Behind a micrometer's thimble sits a small ratchet that limits the measuring force. This part is its driven half and also clamps the thimble to the spindle. Zero is the thimble's flat rear face, with a 6 mm hole in it; the spindle's M4 thread starts 0.4 mm inside and is 6.2 mm deep. A knob with a 5.8 mm bore and 8.4 mm front rim begins at 3.65 mm. In it sits a toothed ring, 4 to 5.65 mm across, whose tooth tips reach down to 7.6 mm. A screw with a 3.85 mm post and 4.9 mm of M3 thread seats at 7.5 mm and holds the knob on. The ring is pressed with up to 5 N and must slip clockwise at about 10 N mm but drive the other way. The clamp is tightened to 1.5 N m and must be releasable for zeroing. The teeth click many thousands of times.

Clicking teeth need a hard skin and a clamped thread needs a tough core, so I choose case-hardening steel 16MnCr5. It is turned, its teeth are milled, and it is hardened, ground, chromed and baked.

The M4 shank is 5.5 mm long. At 1.5 N m it pulls with about 1.5 / (0.2 x 0.004) = 1,900 N. An 8.4 mm flange spreads that on the thimble at about 70 MPa and matches the knob's rim. A 1.5 mm radial hole in the flange takes a pin spanner.

The nose is 5.65 mm across, 0.15 mm less than the knob's bore. It ends in six saw teeth, 0.4 mm high. Their 30 degree ramps slip at 5 N x 2.4 mm x tan 38.5° = 10 N mm, with friction at 0.15; the steep flanks drive back. Inside the tooth ring, an M3 thread 5.7 mm deep takes the post's screw.

The part in CadQuery (millimetres):

```python
"""Ratchet stem."""

from math import radians, tan
import cadquery as cq

LOOSE = 0.15
EDGE = 0.3
M3 = 3
M4 = 4
FINE = 0.5
RELIEF_W, UNDERCUT = 1.5, 0.8  # reliefs before shoulders
POINT = 0.18  # length of a drill's point, in diameters
SPANNER_D = 1.5
STEM_D, FLANGE_L, SEAM = 8.4, 3.5, 0.15
STEM_SHANK, STEM_NOSE, STEM_TAP, STEM_HOLE = 5.5, 4.5, 5.7, 6.5
SKIRT_BORE = 5.8
BUSH_BORE = 4
TEETH = 6
TOOTH_H = 0.4
TOOTH_LAND = 0.2
RAMP = 30
POST_SINK = 0.5
STEM_END = FLANGE_L + STEM_NOSE
NOSE_D = SKIRT_BORE - LOOSE
RAMP_W = TOOTH_H / tan(radians(RAMP))
ROOT_X, POST_X = STEM_END - TOOTH_H, STEM_END - POST_SINK


def section(*points):
    return cq.Workplane("XY").polyline([(x, d / 2) for x, d in points]).close()


def start(x, d, edge=EDGE):
    """A diameter that begins at x with a chamfer."""
    return [(x, d - 2 * edge), (x + edge, d)]


def end(x, d, edge=EDGE):
    """A diameter that ends at x with a chamfer."""
    return [(x - edge, d), (x, d - 2 * edge)]


def step(x, *diameters):
    return [(x, d) for d in diameters]


def tapped(x, d, pitch, thread, depth, way=-1):
    """A blind tapped hole that runs from x toward -x, or the other way."""
    return [(x, d), *step(x + way * thread, d, d - pitch), (x + way * depth, d - pitch), (x + way * (depth + POINT * (d - pitch)), 0)]


def face_teeth(x, d):
    """A ring of saw teeth on the face at x: a steep flank on a radius, a land, and a ramp that a clockwise turn meets."""
    tooth = (
        cq.Workplane("XY", origin=(x, 0, 0))
        .polyline([(0, 0), (0, -TOOTH_LAND - RAMP_W), (TOOTH_H, -TOOTH_LAND), (TOOTH_H, 0)])
        .close()
        .extrude(d)
    )
    ring = cq.Workplane("YZ", origin=(x, 0, 0)).circle(d / 2).circle(BUSH_BORE / 2).extrude(TOOTH_H)
    tooth = tooth.intersect(ring)
    teeth = tooth
    for k in range(1, TEETH):
        teeth = teeth.union(tooth.rotate((0, 0, 0), (1, 0, 0), k * 360 / TEETH))
    return teeth


stem = section(
    (-STEM_SHANK, 0), *start(-STEM_SHANK, M4), *step(-RELIEF_W, M4, M4 - UNDERCUT), *step(0, M4 - UNDERCUT, STEM_D),
    *end(FLANGE_L, STEM_D, SEAM), (FLANGE_L, NOSE_D), *step(ROOT_X, NOSE_D, BUSH_BORE), (POST_X, BUSH_BORE), *tapped(POST_X, M3, FINE, STEM_TAP, STEM_HOLE)
).revolve(360, (0, 0, 0), (1, 0, 0))
stem = stem.union(face_teeth(ROOT_X, NOSE_D))
spanner_hole = cq.Workplane("XZ", origin=(FLANGE_L / 2, STEM_D / 2, 0)).circle(SPANNER_D / 2).extrude(SPANNER_D)

result = stem.cut(spanner_hole)
```
